Your part is the inboard side plate of a wheel fork on an indoor robot. It holds the small end of the axle. Measure from the axle, y up and x to the rear, which is to the right as seen from the wheel, and from the crown's end face, positive away from the wheel.

The crown's end covers x = -50 to 10 and y = 56 to 76, less its lower corners: below y = 67 it narrows evenly, to x = -31 to -9 at the bottom. It offers two M5 threads at x = -38 and -2, y = 66, and two 4 mm dowels at x = -45 and 5, y = 71.5.

The bearing is a 6900: 22 mm outside, 6 wide, fixed on the axle between +1.3 and +7.3. It needs 0.2 mm of end play toward this plate. The axle and its circlip, up to 17 mm across, reach +9.8. A separate cover closes the outside, with a pocket 7.5 mm deep and at least 18 mm wide over the axle's end.

At worst the bearing pushes with 533 N radially and 334 N away from the wheel. We build 300 of these a year.

This is a flat plate with one accurate seat, so milled 6061-T6 plate suits it, and seat and dowel holes come from one setting.

The thickness is 10 mm. The axle's end then lies 0.2 mm inside the outer face, and comes level with it when a side force takes up the play. The cover's pocket keeps it from rubbing. The side force bends the plate most at the two screw holes: 334 N × 66 mm = 22 N m on the 49 x 10 mm left there, or 27 MPa.

The outline is as wide as the crown at the top. Its front edge runs down to y = 50 and then slants back to a 14 mm radius round the axle, because the bending moment falls toward that end. There it leaves 3 mm of wall round the bearing.

The 22 H7 seat is 7.5 mm deep from the wheel side, which gives the 0.2 mm of play. Its shoulder has a 19 mm hole, so it touches the outer ring and lets circlip and axle through. Dowel holes are 0.03 mm loose, to slide on.

The part in build123d (millimetres):

```python
"""Bearing cheek right. Its outer face at z = 0, the wheel toward +z."""

import math
from build123d import *

WALL_Z = 135  # lower edge of the robot body's wall, above the ground
TRAIL = 20
WHEEL_D = 100
AXLE_Z = WHEEL_D / 2
LEAD_IN = 0.5  # chamfer at the mouth of the bearing's seat
CASTER_PLATE_T = 6
FORK_GAP = 3
CASTER_Z = WALL_Z - CASTER_PLATE_T
FORK_TOP = CASTER_Z - FORK_GAP
FORK_W = 60
FORK_SCREW_AT = (18, 10)
FORK_DOWEL_AT = (25, 4.5)
DOWEL_D = 4
DOWEL_SLIP = 0.03
ARM_R, ARM_KNEE, KNEE_R = 14, 100, 10
BEARING_CHEEK_T = 10
BALL_OD = 22
BALL_SEAT = 7.5
BALL_LIP_D = 19
CLEAR = {2.5: 2.7, 3: 3.4, 4: 4.5, 5: 5.5}
DOWN = (Align.CENTER, Align.CENTER, Align.MAX)
CUT = Mode.SUBTRACT


def at_z(points, z):
    return [(x, y, z) for x, y in points]


def bore(d, depth):
    """A flat-bottomed hole, down from each current location."""
    Cylinder(d / 2, depth, align=DOWN, mode=CUT)


def lead_in(d, size=LEAD_IN):
    Cone(d / 2, d / 2 + size, size, align=DOWN, mode=CUT)


FORK_SCREWS, FORK_DOWELS = ([(side * y - TRAIL, FORK_TOP - under - AXLE_Z) for side in (-1, 1)] for y, under in (FORK_SCREW_AT, FORK_DOWEL_AT))


def tangent(point, radius, side):
    """Where a line from the point touches a circle about the origin."""
    angle = math.atan2(point[1], point[0]) + side * math.acos(radius / math.hypot(*point))
    return (radius * math.cos(angle), radius * math.sin(angle))


def cheek_outline(radius, knee_z):
    """Upright under the crown's front edge, then raked back to a round end about the axle."""
    front, rear, top = -FORK_W / 2 - TRAIL, FORK_W / 2 - TRAIL, FORK_TOP - AXLE_Z
    knee = (front, knee_z - AXLE_Z)
    with BuildSketch() as outline:
        with BuildLine():
            Polyline(tangent((rear, top), radius, -1), (rear, top), (front, top), knee, tangent(knee, radius, 1))
            ThreePointArc(tangent(knee, radius, 1), (0, -radius), tangent((rear, top), radius, -1))
        make_face()
        fillet(outline.vertices().sort_by_distance((*knee, 0))[0], KNEE_R)
    return outline.sketch


with BuildPart() as cheek:
    extrude(cheek_outline(ARM_R, ARM_KNEE), amount=BEARING_CHEEK_T, dir=(0, 0, 1))
    with Locations((0, 0, BEARING_CHEEK_T)):
        bore(BALL_LIP_D, BEARING_CHEEK_T)
        bore(BALL_OD, BALL_SEAT)  # H7 seat of the 6900 bearing
        lead_in(BALL_OD)
    with Locations(*at_z(FORK_SCREWS, BEARING_CHEEK_T)):
        bore(CLEAR[5], BEARING_CHEEK_T)
    with Locations(*at_z(FORK_DOWELS, BEARING_CHEEK_T)):
        bore(DOWEL_D + DOWEL_SLIP, BEARING_CHEEK_T)

result = cheek.part
```
